Background: the nose cap on each propeller of a toy quadcopter hides the fixing screw and gives the rotor a bright finish.

Take the propeller hub's top face as zero.
- Hub: 8.8 mm diameter at that face.
- Centring step: 6.2 mm diameter, from 0 to 1 mm.
- Above the step, a 4.7 mm spigot up to 2.8 mm, carrying a 4.5 x 1 mm O-ring at 1 to 2 mm height. The ring should be squeezed by a fifth.
- The cap is pulled off by finger to reach the screw, and pushed back on, without tools.
- It turns at up to 6,700 rpm, so it must run true.
- The aircraft's height limit leaves 9.5 mm above the hub.
- Bright metallic look outside; knocks against walls.
- Yearly need: 240,000.

Friction on the O-ring is the only hold, so the bore matters most. At 6.3 mm it leaves 0.8 mm round the 4.7 mm spigot and squeezes the 1 mm cord by 20%. The same bore runs 0.05 mm clear of the step all round, which centres the cap. A 0.25 mm chamfer at its mouth leads it over the ring.

Outside, the cap continues the hub's 8.8 mm diameter and closes in a rounded nose 9.5 mm high, so there is enough to grip and no edge stands out. The inside follows the nose to keep the wall fairly even, and everything is round about the axis for balance.

I mould it in ABS, which takes a metallised coat well, with the parting at the foot where the line is hidden against the hub. Only the outside is coated, so the bore keeps its size.

CAD program (FreeCAD, mm):

```python
"""Spinner, nose up; the hub's top face, zero in the brief, is at z = 50.5 here."""

import FreeCAD as App
import Part
from FreeCAD import Vector

HUB_D, HUB_Z, HUB_H, HEIGHT = 8.8, 45.5, 5, 60
SPINNER_BORE = 6.3

base, r, bore = HUB_Z + HUB_H, HUB_D / 2, SPINNER_BORE / 2


def spline(points, start, end):
    """Cubic spline through four points, with the end derivatives taken at full length."""
    p0, p1, p2, p3 = points
    a, b, c = (p1 - p0).Length, (p2 - p1).Length, (p3 - p2).Length

    # Derivatives at the two inner points, for continuous curvature
    v1 = (p1 - p0) * (3 * b / a) + (p2 - p1) * (3 * a / b) - start * b
    v2 = (p2 - p1) * (3 * c / b) + (p3 - p2) * (3 * b / c) - end * b
    det = 4 * (a + b) * (b + c) - a * c
    d1 = (v1 * (2 * (b + c)) - v2 * a) * (1 / det)
    d2 = (v2 * (2 * (a + b)) - v1 * c) * (1 / det)

    poles = [
        p0, p0 + start * (a / 3),
        p1 - d1 * (a / 3), p1 + d1 * (b / 3),
        p2 - d2 * (b / 3), p2 + d2 * (c / 3),
        p3 - end * (c / 3), p3,
    ]
    curve = Part.BSplineCurve()
    curve.buildFromPolesMultsKnots(poles, [4, 2, 2, 4], [0, a, a + b, a + b + c], False, 3)
    return curve.toShape()


outside = spline(
    [Vector(r, 0, base), Vector(r - 0.35, 0, base + 3.5), Vector(r - 1.8, 0, base + 7.2), Vector(0, 0, HEIGHT)],
    Vector(-0.02, 0, 1),
    Vector(-1, 0, 0.35),
)
inside = Part.makePolygon([
    Vector(x, 0, z)
    for x, z in [(0, HEIGHT), (0, HEIGHT - 2), (1, HEIGHT - 2.6), (2.2, base + 4.8), (bore, base + 2.4), (bore, base + 0.4), (bore + 0.25, base), (r, base)]
])
profile = Part.Face(Part.Wire([outside] + inside.Edges))

result = profile.revolve(Vector(0, 0, 0), Vector(0, 0, 1), 360)
Part.show(result)
```
